A benchtop hood's door hangs on two hinges; design the fixed half. Measure from the vertical hinge axis and this piece's top face, where a 0.8 mm washer and the door's half rest. The pin is 3.94 mm thick. The cabinet's front plate is 44 mm behind the axis and takes two M4 studs, 27.5 mm to the right and 17.7 and 30.7 mm down. The shut door has a steel sheet 7 mm in front of that plate, slotted 5.7 mm high for this piece, and a foam seal starts 43 mm to the right. At 98 degrees open, the door's side wall, at a 7 mm high notch for this piece, lies 9 to 15 mm behind the axis and reaches 24 mm to its right; above and below the notch it reaches 40 mm. It must not touch.

A 40 N push past the door's stop loads the lower pin with about 150 N backwards and 90 N to the right. The door adds 28 N downwards. Buffer drips on it. We need 3,000 a year.

The door's side wall swings into the space between axis and cabinet, so a straight arm would hit it. The leaf is therefore a hook. Its arm runs to the right, and a leg 25.5 to 39 mm from the axis turns back to the plate. The open door's wall enters the hook's mouth with about 2 mm to the arm and 1.5 mm to the leg.

It is laser cut from 2.66 mm DC01, bent once and zinc plated against the drips. The foot, 23 mm wide, turns down 38.7 mm and holds two pressed-in studs. It ends 4 mm short of the seal.

The arm is 12 mm wide where it meets the leg. There the bending is 150 x 25.5/(2.66 x 12²/6) + 28 x 25.5/(12 x 2.66²/6) = 110 MPa, and the sideways pull adds 3. Soft DC01 may yield from 140 MPa. The pin hole is reamed to 4 mm in a jig, which leaves the pin 0.06 mm.

The model, in build123d:

```python
"""Frame leaf. The hinge axis stands at x = -176, y = -44, the top face is at z = 2.66, and the cabinet's front plate is at y = 0."""

from build123d import *

CUT = Mode.SUBTRACT
AFT = (0, 1, 0)
T = 1.21
THICK = 2.66
PIVOT = (-176, -44)
PIN_D = 4
LEAF_R = 5
LEG = (25.5, 39)
FOOT_FROM = 16


def at(x, y, z, way=(0, 0, 1), across=None):
    """A place whose z axis points along way: out of the work, for a screw."""
    return Location(Plane((x, y, z), x_dir=across, z_dir=way))


def outline(points, grow=0):
    """A face through corners (x, y, radius); a point without a radius is the middle of an arc."""
    if sum(p[0] * q[1] - p[1] * q[0] for p, q in zip(points, points[1:] + points[:1])) < 0:
        points = points[:1] + points[:0:-1]
    ring = points + points[:1]
    wire = Wire([Edge.make_line(p[:2], q[:2]) if len(q) == 3 else Edge.make_three_point_arc(p[:2], q, ring[k + 2][:2])
                 for k, (p, q) in enumerate(zip(ring, ring[1:])) if len(p) == 3])
    face = Face(wire.offset_2d(grow, Kind.INTERSECTION) if grow else wire)
    for x, y, r in (p for p in points if len(p) == 3 and p[2]):
        face = face.fillet_2d(r + grow, [face.vertices().sort_by_distance((x, y, 0))[0]])
    return face


def slab(points, z0, z1, plane=Plane.XY, grow=0):
    return Solid.extrude(plane.offset(z0) * outline(points, grow), plane.z_dir * (z1 - z0))


def holes(places, d, long=16):
    return [p * Solid.make_cylinder(d / 2, long, Plane.XY.offset(-long / 2)) for p in places]


def strip(path, z0, z1, plane, t=T):
    """Sheet bent along a path, with the metal on its left, from z0 to z1 across."""
    ways = [(Vector(q) - Vector(p)).normalized() for p, q in zip(path, path[1:])]
    near, far = [], []
    for p, a, b in zip(path, ways[:1] + ways, ways + ways[-1:]):
        turn, out = a.cross(b).Z, Vector(p) + Vector(0, 0, 1).cross(a + b) * t / (1 + a.dot(b))
        near.append((*p, 0 if a is b else 2 * t if turn > 0 else t))
        far.append((out.X, out.Y, 0 if a is b else t if turn > 0 else 2 * t))
    return slab(near + far[::-1], z0, z1, plane)


def sheet(parts, *cuts):
    """One blank: its panels and flanges, less the openings and holes."""
    with BuildPart() as part:
        add(parts)
        for cut in cuts:
            add(cut, mode=CUT)
    return part.part


LEAF_STUDS = [at(PIVOT[0] + (FOOT_FROM + LEG[1]) / 2, -THICK, z, AFT) for z in (-15, -28)]

(x, y), r = PIVOT, LEAF_R
lug = [(x, y - r, 0), (x + LEG[1], y - r, 6), (x + LEG[1], -10, 0), (x + FOOT_FROM, -10, 0), (x + LEG[0], -20, 3), (x + LEG[0], y + r + 2, 2), (x + 10, y + r + 2, 3), (x, y + r, 0), (x - r, y)]

result = sheet([strip([(0, -36), (0, THICK), (-10, THICK)], x + FOOT_FROM, x + LEG[1], Plane.YZ, THICK), slab(lug, 0, THICK)],
             holes([Pos(PIVOT)], PIN_D), holes(LEAF_STUDS, 4))
```
